- Hull of a 150 g combat robot with claws; every gram counts. 120 a year.
- Datum: floor z 0, axle y 0 (rearward plus), middle x 0; mm.
- Gearmotors 12 × 10 × 24: axis z 12, outer faces x ±37.3; tyres begin at x ±39.6.
- A retainer over each gearmotor: underside z 17, one screw at x ±31.2, y −9.7.
- Servo 23 × 12 × 28 on its side: output x 13.3, y 37, z 8.5; adapter screws x 30.5, y 17.5 and 45.5, z 14.7.
- Battery 42 × 16 × 11 at x −25, y 35.5; board 35 × 17 at x −16, y 17.4; slide switch; charge plug at x −44.7, y 20.2, facing down.
- Claw carrier, 16 wide: rod at y −3, z 22.5; needs a stop at 40°.
- Two elastic bands hook on at x ±13.5, z 12, in front.
- Plow: 45° face through y −34.2, z 12.4; screws x ±26.3.
- Cover underside z 22.5.
- A stalled servo pulls the carrier rearward with 75 N.

The hard load is the servo's 75 N pull on the carrier, inside a hull that must weigh almost nothing. So the floor is only 0.9 mm thick and the walls 1.4 mm, and ribs follow the force.

Two pedestals with 2.4 mm webs hold the rod, with 0.3 mm between them and the carrier on each side. A rib from motor seat to motor seat backs them and carries the 40° stop. A brace runs from the right pedestal to the servo's front pier, and the rear pier runs on into the rear wall, so the pull closes within the hull. Three windows of 21 × 11 mm in the floor save about 0.8 g.

The hull is printed in PETG with its floor down. The pivot eyes and the switch seat grow out at 45°, so they need no supports. The two band pegs do need one each: their heads start in mid-air, 8.2 mm above the bed. A screw under the tail, its head 0.3 mm off the floor, limits how far the plow can rise.

CAD program (FreeCAD, mm):

```python
"""Claw chassis."""

import math
import FreeCAD as App
import Part
from FreeCAD import Vector

SIDES = (-1, 1)
WALL, RIB = 1.4, 1.2
SLIP, PLAY = 0.15, 0.3  # round a trapped part; beside a moving one
LEAD_IN = 0.4
M2_PILOT = 1.7
M2_CLEAR = 2.3
SHORT_L = 4
BOSS_D, PILOT_DEPTH = 5, 5.5
BELLY, FLOOR = 1.6, 2.5  # under and upper face of the floor
RIM = 22.5
WAIST = 38.7  # half the width between the wheels
MOTOR_W, MOTOR_H, GEARBOX_L, MOTOR_L = 12, 10, 9, 24
MOTOR_BOSS_D = 4
MOTOR_FACE = WAIST - WALL
MOTOR_BAY = MOTOR_W / 2 + SLIP + RIB
TYRE_D = 24
AXLE_Z = TYRE_D / 2
SERVO_L = 23
SERVO_W = 12
SERVO_H = 28
SERVO_LUG_T = 2
SERVO_LUG_AT = 8
SERVO_HOLES = 28
SERVO_MID = (SERVO_W - SERVO_L) / 2  # the case's middle, from the output
ADAPTER_T = 4.5
ADAPTER_BACK = SERVO_LUG_AT + SERVO_LUG_T + ADAPTER_T
ADAPTER_SCREW_AT = ADAPTER_BACK + SLIP + BOSS_D / 2
ADAPTER_SEAT = FLOOR + SERVO_W + SLIP
SERVO_AT = (13.3, 37)  # the output's x and y
BATTERY, BATTERY_ROOM = (42, 16, 11), 0.4
BATTERY_AT = (-25, 35.5)
KERB_H, BATTERY_KERB_H, KERB_T = 2, 6, 1
XH_BODY = (8.2, 4.1, 6.9)
XH_SOCKET = (9.9, 5.8)
CHARGE_AT = (-44.7, 20.2)
CHARGE_LEDGE = BELLY + PLAY + XH_BODY[2]
SWITCH_BODY, SWITCH_PLATE, SWITCH_HOLES = (10.6, 5.8, 5), (19.5, 5.8, 0.5), 15
SWITCH_RECESS, SWITCH_SEAT_T = 2.8, 3.6
BOARD_Z = 7
BOARD_HOLES = ((-14.5, -5.4), (14.5, 5.4))
BOARD_RESTS = ((-15.5, 6.4), (11.5, -7.2))
BOARD_AT = (-16, 17.4)
LIP_T = 0.4
CLAW_NOSE_Y, BOX_Y, BOX_HALF, BOX_CORNER_Y, APEX_Y, BOX_CORNER = -28, 14, 52, 44, 60, 2.5
CLAW_NOSE_H = AXLE_Z + MOTOR_H / 2  # the retainers lie on walls and motors alike
CLAW_COVER_NOTCH = (-23, -9, 48)
CLAW_COVER_SCREW = (36.2, 8.7)
BRIDGE_H, BRIDGE_END = 1.5, 18  # under the cover behind its slot
COVER_HOOK_X, COVER_HOOK, COVER_HOOK_LIP = 42, (5, 1.6, 4), (1.2, 1.8)  # they hold the cover's rear down
CLAW_SWITCH_X = -16
CLAW_SWITCH_Z = 16.5
TAIL_SKID = (0, 56)  # it keeps the plow down, at rest and when the robot speeds up
CROSS_RIB_Z, PIER_RIB_T, BRACE_T = 13.5, 2.8, (2.4, 1.6)  # the last at the pedestal and at the pier
FLOOR_WINDOW, FLOOR_WINDOW_CORNER = (21, 11), 3  # one in each empty front bay, to save weight
SIDE_WINDOW_AT, MIDDLE_WINDOW_Y = (24, -19.5), -14
RETAINER_X = 31.2
RETAINER_SCREW_Y = -9.7
PLOW_LIP_Y = -49
PLOW_T = 2
PLOW_SCREW = (26.3, 13.8)
PLOW_SEAT_W, PLOW_SEAT_Y = 6, -38
CARRIER_AXIS, CARRIER_HALF, CARRIER_EYE_R = (-3, 22.5), 8, 3
PEDESTAL_HALF, PEDESTAL_T, PEDESTAL_NOSE_Z, PEDESTAL_WINDOW = 11.5, 2.4, 7, ((-14, 5.5), (2, 5.5), (-4.5, 15.5))
CARRIER_TOP = 25
KEEL_HALF, CARRIER_TAIL = 2.5, ((4, 17.4), (8.5, 21.2))  # the tail's underside
CHIN = ((0, 16.4), (2.8, 16.8), (4, 17.8), (7, 18), (8.2, 20.5), (8.2, CARRIER_TOP))
PEG_D, PEG_L, PEG_HEAD_D, PEG_HEAD_T = 2.6, 2.2, 4.4, 1.5
CHASSIS_PEG = (13.5, 12)
CLAW_LIFT = 40
UP = Vector(0, 0, 1)
DOWN = Vector(0, 0, -1)
RIGHT = Vector(1, 0, 0)
BACK = Vector(0, 1, 0)
FORWARD = Vector(0, -1, 0)


def frame(origin, x_dir, z_dir):
    """A placement from its origin, x direction and normal."""
    return App.Placement(origin, App.Rotation(x_dir, z_dir.cross(x_dir), z_dir, "ZXY"))


def normal(plane):
    return plane.Rotation.multVec(UP)


TOP_VIEW = App.Placement()
SIDE_VIEW = frame(Vector(), BACK, RIGHT)  # draw in y and z, extrude along x
FRONT_VIEW = frame(Vector(), RIGHT, FORWARD)  # draw in x and z, extrude along -y


def rounded(points, corner):
    """A closed wire through the points, with an arc at each corner."""
    arcs = []
    for before, at, after in zip(points[-1:] + points[:-1], points, points[1:] + points[:1]):
        u, v = (before - at).normalize(), (after - at).normalize()
        half = u.getAngle(v) / 2
        reach = corner / math.tan(half)
        middle = at + (u + v).normalize() * (corner / math.sin(half) - corner)
        arcs.append((at + u * reach, middle, at + v * reach))
    edges = []
    for arc, following in zip(arcs, arcs[1:] + arcs[:1]):
        edges.append(Part.Arc(*arc).toShape())
        edges.append(Part.LineSegment(arc[2], following[0]).toShape())
    return Part.Wire(edges)


def prism(plane, outline, start, end, corner=0):
    """An outline on a plane, extruded from one offset to another."""
    points = [plane.multVec(Vector(a, b, start)) for a, b in outline]
    wire = rounded(points, corner) if corner else Part.makePolygon(points + points[:1])
    return Part.Face(wire).extrude(normal(plane) * (end - start))


def block(xs, ys, zs):
    """A box between two values on each axis."""
    size = [abs(b - a) for a, b in (xs, ys, zs)]
    return Part.makeBox(*size, Vector(min(xs), min(ys), min(zs)))


def peg(at, way, d, length):
    """A cylinder from a point along a direction."""
    return Part.makeCylinder(d / 2, length, Vector(*at), way)


def hole(at, way, d, depth, lead_in=0):
    """A hole from a point along a direction, with a chamfer at its mouth."""
    tool = peg(at, way, d, depth)
    if lead_in:
        tool = tool.fuse(Part.makeCone(d / 2 + lead_in, d / 2, lead_in, Vector(*at), way))
    return tool


def pilot(at, way=DOWN, depth=PILOT_DEPTH):
    return hole(at, way, M2_PILOT, depth, PLAY)


def about(middle, size):
    return middle - size / 2, middle + size / 2


def rectangle(xs, ys):
    return [(xs[0], ys[0]), (xs[1], ys[0]), (xs[1], ys[1]), (xs[0], ys[1])]


def both_sides(half):
    """A symmetric outline from its right half."""
    return [*half, *((-a, b) for a, b in reversed(half) if a)]


def handed(outline, side):
    return [(side * a, b) for a, b in outline]


def swung(centre, offset, angle):
    """A point at an offset from a centre, turned about it."""
    radius = math.hypot(*offset)
    turn = math.atan2(offset[1], offset[0]) + math.radians(angle)
    return centre[0] + radius * math.cos(turn), centre[1] + radius * math.sin(turn)


def on_board(x, y):
    return BOARD_AT[0] + x, BOARD_AT[1] + y, BOARD_Z


def claw_back(x, z, inside=0):
    """The claw robot's rear wall; the normal points out of the robot."""
    rise = (APEX_Y - BOX_CORNER_Y) / BOX_HALF * (1 if x < 0 else -1)
    plane = frame(Vector(x, APEX_Y + x * rise, z), Vector(1, rise, 0), Vector(-rise, 1, 0))
    plane.Base = plane.multVec(Vector(0, 0, -inside))
    return plane


def plow_face(behind=0):
    """The plow's face at the height of its screws."""
    plane = frame(Vector(0, PLOW_LIP_Y + PLOW_SCREW[1] - LIP_T, PLOW_SCREW[1]), RIGHT, Vector(0, -1, 1))
    plane.Base = plane.multVec(Vector(0, 0, -behind))
    return plane


def add_motor_seats(body, wall_top):
    """A cradle, two cheeks and an end stop for each gearmotor, and a slot for its bush."""
    under, gap = AXLE_Z - MOTOR_H / 2, MOTOR_W / 2 + SLIP
    slot = MOTOR_BOSS_D + 2 * SLIP
    mouth = [(-gap, under), (gap, under), (gap, AXLE_Z + MOTOR_H / 2 - LEAD_IN), (gap + LEAD_IN, AXLE_Z + MOTOR_H / 2)]
    mouth += handed(mouth[:1:-1], -1)
    for side in SIDES:
        gearbox = (side * (MOTOR_FACE - GEARBOX_L - RIB), side * MOTOR_FACE)
        tail = MOTOR_FACE - MOTOR_L - SLIP
        body = body.fuse([
            block(gearbox, (-MOTOR_BAY, MOTOR_BAY), (FLOOR, AXLE_Z + MOTOR_H / 2)),
            block((side * tail, side * (tail + 2 * RIB)), about(0, MOTOR_H), (FLOOR, under)),
            block((side * (tail - 2 * RIB), side * tail), about(0, MOTOR_H), (FLOOR, under + KERB_H)),
        ])
        body = body.cut([
            prism(SIDE_VIEW, mouth, *sorted(gearbox)),
            block((gearbox[0] + side * RIB, gearbox[1] - side * RIB), (-gap, gap), (FLOOR, under)),
            hole((side * MOTOR_FACE, 0, AXLE_Z), Vector(side, 0, 0), slot, WALL),
            block((side * MOTOR_FACE, side * WAIST), about(0, slot), (AXLE_Z, wall_top)),
        ])
    return body.removeSplitter()


def adapter_screws():
    """Where the servo's adapter is screwed to the chassis."""
    x, y = SERVO_AT
    return [(x + ADAPTER_SCREW_AT, along) for along in about(y + SERVO_MID, SERVO_HOLES)]


def add_servo_seat(body):
    """Low ribs round the servo's case, and a screw pier behind each leg of its adapter."""
    x, y = SERVO_AT
    middle, foot, top = y + SERVO_MID, x + SERVO_H + SLIP, FLOOR + 2 * KERB_H
    seats = [block((foot, foot + RIB), about(middle, SERVO_L + 2 * (SLIP + RIB)), (FLOOR, top))]
    for end, spot in zip(SIDES, adapter_screws()):
        case = middle + end * (SERVO_L / 2 + SLIP)
        seats.append(block(about(spot[0], BOSS_D), (case, spot[1] + end * BOSS_D / 2), (FLOOR, ADAPTER_SEAT)))
        seats.append(block((spot[0], foot), (case, case + end * RIB), (FLOOR, top)))
    body = body.fuse(seats)
    return body.cut([pilot((*spot, ADAPTER_SEAT)) for spot in adapter_screws()]).removeSplitter()


def add_battery_seat(body):
    """Kerbs round the battery, and a well in the belly where its charge plug looks out."""
    x, y = BATTERY_AT
    heights = (FLOOR, FLOOR + BATTERY_KERB_H)
    seats = []
    for end in SIDES:
        across, along = x + end * (BATTERY[0] / 2 + BATTERY_ROOM), y + end * (BATTERY[1] / 2 + BATTERY_ROOM)
        seats.append(block((across, across + end * KERB_T), about(y, BATTERY[1] / 2), heights))
        seats.append(block(about(x, BATTERY[0] / 2), (along, along + end * KERB_T), heights))
    x, y = CHARGE_AT
    well = [size + LEAD_IN for size in XH_SOCKET]
    seats.append(block(about(x, well[0] + 2 * KERB_T), about(y, well[1] + 2 * KERB_T), (FLOOR, CHARGE_LEDGE)))
    body = body.fuse(seats)
    body = body.cut([
        block(about(x, well[0]), about(y, well[1]), (BELLY, CHARGE_LEDGE - KERB_T)),
        block(about(x, XH_BODY[0] + 2 * SLIP), about(y, XH_BODY[1] + 2 * SLIP), (BELLY, CHARGE_LEDGE)),
    ])
    return body.removeSplitter()


def add_board_posts(body):
    """Two screw posts and two rests."""
    posts = [peg(on_board(*spot), DOWN, 2 * RIB, BOARD_Z - FLOOR) for spot in BOARD_RESTS]
    posts += [peg(on_board(*spot), DOWN, BOSS_D, BOARD_Z - FLOOR) for spot in BOARD_HOLES]
    body = body.fuse(posts)
    return body.cut([pilot(on_board(*spot), depth=BOARD_Z - BELLY) for spot in BOARD_HOLES]).removeSplitter()


def add_switch_seat(body):
    """A well in the hull, deeper than the knob is long, with the switch screwed to its floor."""
    face = claw_back(CLAW_SWITCH_X, CLAW_SWITCH_Z, SWITCH_RECESS)
    section = frame(face.Base, normal(face), face.Rotation.multVec(RIGHT))
    length, width = (size + 2 * PLAY for size in SWITCH_PLATE[:2])
    half, inside = width / 2 + RIB, SWITCH_BODY[1] / 2 + SLIP
    # In a wall, the seat grows out at 45 degrees and the well is open above
    foot, top = half + SWITCH_RECESS + SWITCH_SEAT_T, RIM - face.Base.z
    seat = [(SWITCH_RECESS, half), (-SWITCH_SEAT_T, half), (-SWITCH_SEAT_T, -half), (SWITCH_RECESS, -foot)]
    well = [(SWITCH_RECESS, top), (0, top), (0, -width / 2), (SWITCH_RECESS, -width / 2)]
    room = [(0, inside), (-SWITCH_SEAT_T, inside), (-SWITCH_SEAT_T, -inside), (0, -inside)]
    body = body.fuse(prism(section, seat, *about(0, length + 2 * RIB)))
    body = body.cut([
        prism(section, well, *about(0, length)),
        prism(section, room, *about(0, SWITCH_BODY[0] + 2 * SLIP)),
    ])
    for side in SIDES:
        screw = face.multVec(Vector(side * SWITCH_HOLES / 2, 0, 0))
        body = body.cut(hole(screw, normal(face) * -1, M2_PILOT, SWITCH_SEAT_T))
    return body.removeSplitter()


def claw_hull(inset=0):
    rise = (APEX_Y - BOX_CORNER_Y) / BOX_HALF
    apex = APEX_Y - inset * math.hypot(1, rise)
    waist, box = WAIST - inset, BOX_HALF - inset
    return both_sides([(waist, CLAW_NOSE_Y + inset), (waist, BOX_Y + inset), (box, BOX_Y + inset), (box, apex - box * rise), (0, apex)])


def band_peg(x, y, z):
    """A peg with a head, pointing forward, for an elastic band."""
    return peg((x, y, z), FORWARD, PEG_D, PEG_L).fuse(peg((x, y - PEG_L, z), FORWARD, PEG_HEAD_D, PEG_HEAD_T))


seat = plow_face(PLOW_T).Base
inner, outer = CARRIER_HALF + PLAY, PEDESTAL_HALF
pivot_y, pivot_z = CARRIER_AXIS

chassis = prism(TOP_VIEW, claw_hull(), BELLY, RIM, corner=BOX_CORNER)
chassis = chassis.cut(prism(TOP_VIEW, claw_hull(WALL), FLOOR, RIM, corner=BOX_CORNER - WALL))
chassis = chassis.cut(block((-BOX_HALF, BOX_HALF), (CLAW_NOSE_Y, MOTOR_BAY - RIB), (CLAW_NOSE_H, RIM)))
# Seats for the carrier's foot and for the cover's bridge
chassis = chassis.cut(block((-inner, inner), (CLAW_NOSE_Y, CLAW_NOSE_Y + WALL), (CHIN[0][1], RIM)))
chassis = chassis.cut(block((CLAW_COVER_NOTCH[1] - PLAY, BRIDGE_END + 2 * PLAY), (BOX_CORNER_Y, APEX_Y), (RIM - BRIDGE_H, RIM)))
chassis = add_motor_seats(chassis, RIM)
chassis = add_servo_seat(chassis)
chassis = add_battery_seat(chassis)
chassis = add_board_posts(chassis)
chassis = add_switch_seat(chassis)

# A rib from one motor's cheek to the other's carries the pedestal, and the stop that the carrier's tail lands on at full lift
chassis = chassis.fuse(block((-MOTOR_FACE, MOTOR_FACE), (MOTOR_BAY - RIB, MOTOR_BAY), (FLOOR, CROSS_RIB_Z)))
(front, low), (back, high) = (swung(CARRIER_AXIS, (y - pivot_y, z - pivot_z), -CLAW_LIFT) for y, z in CARRIER_TAIL)
stop = [((front + back) / 2, FLOOR), ((front + back) / 2, (low + high) / 2), (back, high), (MOTOR_BAY, CROSS_RIB_Z), (MOTOR_BAY, FLOOR)]
chassis = chassis.fuse(prism(SIDE_VIEW, stop, -KEEL_HALF, KEEL_HALF)).removeSplitter()

# A rib from the servo's front pier to the wall, and a brace to the pedestal that takes the link's pull
x, _ = adapter_screws()[0]
chassis = chassis.fuse(block((x, WAIST), (BOX_Y, BOX_Y + PIER_RIB_T), (FLOOR, CROSS_RIB_Z)))
root = MOTOR_BAY - RIB
brace = [(inner, root), (x, BOX_Y), (x, BOX_Y + BRACE_T[1]), (inner, root + BRACE_T[0])]
chassis = chassis.fuse(prism(TOP_VIEW, brace, FLOOR, CROSS_RIB_Z)).removeSplitter()

# The rear pier runs on into the rear wall over its whole height
x, y = adapter_screws()[1]
on_pier = [(edge, y + BOSS_D / 2) for edge in about(x, BOSS_D)]
in_wall = [(edge, claw_back(edge, FLOOR).Base.y - WALL / 2) for edge, _ in reversed(on_pier)]
chassis = chassis.fuse(prism(TOP_VIEW, [*on_pier, *in_wall], FLOOR, ADAPTER_SEAT)).removeSplitter()

# Windows in the floor behind the plow
length, width = FLOOR_WINDOW
windows = [rectangle(about(side * SIDE_WINDOW_AT[0], length), about(SIDE_WINDOW_AT[1], width)) for side in SIDES]
windows.append(rectangle(about(0, width), about(MIDDLE_WINDOW_Y, length)))
chassis = chassis.cut([prism(TOP_VIEW, window, BELLY, FLOOR, corner=FLOOR_WINDOW_CORNER) for window in windows])

for side in SIDES:
    # Bosses for the cover and the motor retainer, and a window for the cover's hook
    for (x, y), top in ((CLAW_COVER_SCREW, RIM), ((RETAINER_X, RETAINER_SCREW_Y), CLAW_NOSE_H)):
        chassis = chassis.fuse(peg((side * x, y, FLOOR), UP, BOSS_D, top - FLOOR)).removeSplitter()
        chassis = chassis.cut(pilot((side * x, y, top)))
    hook = claw_back(side * COVER_HOOK_X, RIM - COVER_HOOK[2] + (COVER_HOOK_LIP[1] - PLAY) / 2, WALL / 2)
    window = rectangle(about(0, COVER_HOOK[0] + 4 * PLAY), about(0, COVER_HOOK_LIP[1] + PLAY + 2 * SLIP))
    chassis = chassis.cut(prism(hook, window, *about(0, WALL + PLAY)))

    # Seat of the plow
    outline = [
        (CLAW_NOSE_Y, BELLY),
        (CLAW_NOSE_Y, CLAW_NOSE_H),
        (seat.y + CLAW_NOSE_H - seat.z, CLAW_NOSE_H),
        (PLOW_SEAT_Y, seat.z + PLOW_SEAT_Y - seat.y),
        (PLOW_SEAT_Y, BELLY),
    ]
    chassis = chassis.fuse(prism(SIDE_VIEW, outline, *about(side * PLOW_SCREW[0], PLOW_SEAT_W))).removeSplitter()
    chassis = chassis.cut(pilot(seat + Vector(side * PLOW_SCREW[0], 0, 0), normal(plow_face()) * -1))

    # Pedestal: a web from the nose wall to the cross rib, with an eye on a corbel for the carrier's pivot
    front, back = about(pivot_y, 2 * CARRIER_EYE_R)
    web = [(CLAW_NOSE_Y + WALL, FLOOR), (MOTOR_BAY, FLOOR), (MOTOR_BAY, CROSS_RIB_Z), (back, pivot_z), (front, pivot_z), (CLAW_NOSE_Y + WALL, PEDESTAL_NOSE_Z)]
    xs = sorted((side * inner, side * (inner + PEDESTAL_T)))
    chassis = chassis.fuse(prism(SIDE_VIEW, web, *xs)).removeSplitter()
    chassis = chassis.cut(prism(SIDE_VIEW, PEDESTAL_WINDOW, *xs, corner=RIB))
    under = pivot_z - CARRIER_EYE_R
    corbel = handed([(inner, pivot_z), (outer, pivot_z), (outer, under), (inner, under - outer + inner)], side)
    chassis = chassis.fuse(prism(FRONT_VIEW, corbel, -back, -front)).removeSplitter()
    chassis = chassis.fuse(peg((side * inner, *CARRIER_AXIS), Vector(side, 0, 0), 2 * CARRIER_EYE_R, outer - inner))
    chassis = chassis.fuse(band_peg(side * CHASSIS_PEG[0], CLAW_NOSE_Y, CHASSIS_PEG[1])).removeSplitter()

chassis = chassis.cut(hole((-outer, *CARRIER_AXIS), RIGHT, M2_CLEAR, outer - inner, LEAD_IN))
chassis = chassis.cut(pilot((inner, *CARRIER_AXIS), RIGHT, outer - inner))
# The tail skid's head bears on the belly and just clears the floor, so that the weight stays on the tyres
chassis = chassis.fuse(peg((*TAIL_SKID, FLOOR), UP, BOSS_D + RIB, SHORT_L))
chassis = chassis.cut(pilot((*TAIL_SKID, BELLY), UP, PILOT_DEPTH))

result = chassis.removeSplitter()
Part.show(result)
```
